- Carries one leg of a pool robot's swinging handle, and closes the slot through which the leg enters the shell.
- Datum: the shell's flat underside, z = 0; the cup hangs below it. The slot is 12 mm wide across the leg and 23 mm long in the swing direction.
- Pivot: a 4 mm steel pin across the leg, at z = −4. It has a head, with a knurl 3 mm long under it.
- Leg: 11 mm wide, with a round foot 15 mm across centred 21 mm below the pivot. It swings 45° each way.
- Two bosses for 2.9 mm screws end at z = 0, 30 mm either side of the pivot in the swing direction.
- A sensor beside the cup reads a magnet in the foot.
- Lifting the flooded robot pulls 50 N upward on the pin.
- Must not hold water. 80,000 a year.

The pull is upward and the shell lies above, so the cup's rim takes the load directly and the two screws only keep it in place. Its 2.6 mm side walls stand just outside the slot, under solid shell. In them the pin presses with 50/(2 × 4 × 2.6) = 2.4 MPa.

Acetal suits the rubbing leg and does not disturb the magnet. The holes are 0.04 mm under the pin's size. Moulding scatter and creep can use up that grip, so it is the knurl under the pin's head that holds it.

The swing sets the inside. At 45° the foot reaches 22.4 mm sideways, so the pocket is 46.8 mm long. Upright it reaches z = −32.5, and the floor lies at −33.8. The width of 12.4 mm at the rim leaves the leg 0.7 mm on each side; the draft narrows this to 0.36 mm at the bottom of the foot.

The cup drains through an 8 mm hole in its floor. A 2 mm hole does not drain it: surface tension holds up 4 × 0.072/(9810 × 0.002) = 0.015 m of water over such a hole, so about 12 mm stays above the 2.2 mm floor. The 8 mm hole holds up under 4 mm, less than the floor's thickness and the hanging drop together, so the cup empties. The price is a leak, since the running pump draws on the shell's inside. Were all its 0.45 m of head suction there, the robot's two cups would pass 2 × 0.6 × 50 mm² × 3 m/s = 0.18 L/s of unfiltered water, a tenth of the pump's 1.75 L/s. The cup is injection moulded with 0.6° of draft, and one slide forms both pin holes.

The model, in FreeCAD:

```python
"""Pivot cup. Origin in the middle of its rim; it hangs under the handle's recess and has a drain hole in its floor."""

import FreeCAD as App
import Part
from FreeCAD import Vector
from math import radians, tan

WALL = 3
CLEAR_D = 3.3
PRESS = 0.04
RECESS_Z = 120.5
LEG_W = 11
PIVOT_Z = 113.5
PIVOT_D = 4
CUP_SCREW_Y, CUP_W, CUP_L, CUP_DEPTH = 30, 17.6, 52, 36


def oblong(length, width, z, radius):
    """A rectangle at height z, with round corners."""
    x, y = length / 2 - radius, width / 2 - radius
    centres = [(x, y), (-x, y), (-x, -y), (x, -y)]
    arcs = [
        Part.makeCircle(radius, Vector(cx, cy, z), Vector(0, 0, 1), 90 * i, 90 * (i + 1))
        for i, (cx, cy) in enumerate(centres)
    ]
    edges = []
    for arc, following in zip(arcs, arcs[1:] + arcs[:1]):
        edges += [arc, Part.makeLine(arc.Vertexes[-1].Point, following.Vertexes[0].Point)]
    return Part.Wire(edges)


def drafted(length, width, radius, height, angle):
    """A prism that narrows away from its rounded rectangle at z = 0, in either direction."""
    inset = abs(height) * tan(radians(angle))
    start = oblong(length, width, 0, radius)
    end = oblong(length - 2 * inset, width - 2 * inset, height, radius - inset)
    return Part.makeLoft([start, end], True, True)


def roots(piece, z):
    """The edges where walls stand on the face at height z."""
    return [edge for edge in piece.Edges if all(abs(v.Z - z) < 0.01 for v in edge.Vertexes)]


def cross_hole(d, y, z, x0, x1):
    return Part.makeCylinder(d / 2, x1 - x0, Vector(x0, y, z), Vector(1, 0, 0))


cup = drafted(CUP_W, CUP_L, 3.5, -CUP_DEPTH, 0.6)
flange = Part.Face(oblong(10, 2 * CUP_SCREW_Y + 10, -WALL, 4.9)).extrude(Vector(0, 0, WALL))
cup = cup.fuse(flange).removeSplitter()
cup = cup.cut(drafted(LEG_W + 1.4, CUP_L - 5.2, 1, 2.2 - CUP_DEPTH, 0.6))
cup = cup.makeFillet(0.6, roots(cup, 2.2 - CUP_DEPTH))

# the drain, too wide for surface tension to hold water over it
holes = [Part.makeCylinder(8 / 2, 2.2 + 2, Vector(0, 0, -CUP_DEPTH - 1))]
for y in (-CUP_SCREW_Y, CUP_SCREW_Y):
    holes.append(Part.makeCylinder(CLEAR_D / 2, WALL + 2, Vector(0, y, -WALL - 1)))
holes.append(cross_hole(PIVOT_D - PRESS, 0, PIVOT_Z - RECESS_Z + WALL, -CUP_W, CUP_W))
for hole in holes:
    cup = cup.cut(hole)

result = cup
Part.show(result)
```
